Design the piece that joins the left front wheel of a robotic mower to its swivel. The wheel must turn all round beneath it.

Take the swivel axis and the ground as datum. Two 608 bearings (8 mm bore) sit on that axis, 150.5 to 157.5 and 163 to 170 mm up, in a boss that ends 142 mm up. With the castor as it stands when backing, the wheel's axle line is 65 mm up and passes 16 mm ahead of the swivel axis, square to travel. Its two 608 bearings lie from 8 to 1 mm inboard and from 21 to 28 mm outboard of the swivel. The tyre is 130 mm across with rounded shoulders and reaches from 14 mm inboard to 34 outboard. A spacer ring, 8 x 12 x 5 mm, is welded on against the first bearing of each pair, and both pairs must be held endways.

Worst load is 46 N upward with 28 N sideways at the ground. Wet grass; 20,000 a year.

One 8 mm rod can be stem, leg and axle at once, since both bearing pairs have the same bore. It needs three bends, all with a 12 mm centreline radius, so one bending tool does them.

From the stem the rod slopes down at 20 degrees over the tyre's shoulder, about 3 mm clear. It then drops 25 mm inboard of the swivel, 7 mm from the tyre's side, and turns outward as the axle. The bends end where the spacer rings begin, so the rings sit on straight rod.

The highest moment is in the bend at the top of the leg, 125 mm up and 33 mm from the wheel's middle: 28 x 125 + 46 x 33 = 5,020 N mm. Over a section modulus of 50 mm³ that is 100 MPa, and about a third more on the inside of the bend. Stainless 304 carries it even when softened by the weld, and needs no coating.

Each end stands 0.3 mm past its bearing and has an M5 thread 10 mm deep, for a screw and washer that hold the bearings on.

The model, in build123d:

```python
"""Left spindle."""

import math
from build123d import *

FRONT_R = 65
FRONT_FACE = 200
TRAIL, CASTOR_X = 16, 166
BEARING_BORE = 8
BEARING_W = 7
BEARING_SEATS, SWIVEL_SEATS = (-42, -13), (150.5, 163)  # along the axle from the tyre's outer face, and above the ground
SPINDLE_BEND = 12
SPINDLE_LEG_X = 141
SPINDLE_KNEE_Z = 137
SPINDLE_SLOPE = 20
SPINDLE_END_PLAY = 0.3
END_TAP = 10


def outline_of(corners):
    """A face from (x, y) or (x, y, radius) corners."""
    with BuildSketch() as outline:
        with BuildLine():
            Polyline(*[c[:2] for c in corners], close=True)
        make_face()
        for x, y, radius in (c for c in corners if c[2:] and c[2]):
            fillet(outline.vertices().sort_by_distance((x, y))[0], radius)
    return outline.face() if outline.face().normal_at().Z > 0 else -outline.face()


def turned(profile, mode=Mode.ADD):
    """Revolves (r, z) or (r, z, radius) corners about Z."""
    return add(Solid.revolve(Plane.XZ * outline_of(profile), 360, Axis.Z), mode=mode)


def tapped_hole(d, drill, depth):
    """Cuts a blind tapped hole with its drill's point, from z = 0 upward."""
    turned([(0, 0), (d / 2, 0), (d / 2, depth), (drill / 2, depth), (drill / 2, depth + 3 - 0.3 * drill), (0, depth + 3)], Mode.SUBTRACT)


def spindle_corners(side):
    """The middle line of a castor's spindle about its swivel: down the stem, over the tyre's shoulder, down the leg and out along the axle."""
    leg, end = Vector(side * (SPINDLE_LEG_X - CASTOR_X), -TRAIL), FRONT_FACE + BEARING_SEATS[1] + BEARING_W + SPINDLE_END_PLAY
    return [Vector(0, 0, SWIVEL_SEATS[1] + BEARING_W + SPINDLE_END_PLAY), Vector(0, 0, SPINDLE_KNEE_Z), leg + Vector(0, 0, SPINDLE_KNEE_Z - leg.length * math.tan(math.radians(SPINDLE_SLOPE))),
            leg + Vector(0, 0, FRONT_R), Vector(side * (end - CASTOR_X), -TRAIL, FRONT_R)]


def spindle_ends(side):
    """Its two end faces, with z pointing into the rod."""
    corners = spindle_corners(side)
    return [Plane(end, z_dir=near - end) for end, near in (corners[:2], corners[:-3:-1])]


side = 1

with BuildPart() as bent:
    with BuildLine() as path:
        FilletPolyline(*spindle_corners(side), radius=SPINDLE_BEND)
    with BuildSketch(spindle_ends(side)[0]):
        Circle(BEARING_BORE / 2)
    sweep(path=path.wire())
    chamfer(bent.faces().filter_by(GeomType.PLANE).edges(), 0.5)
    with Locations(*spindle_ends(side)):
        tapped_hole(5, 4.2, END_TAP)

result = bent.part
```
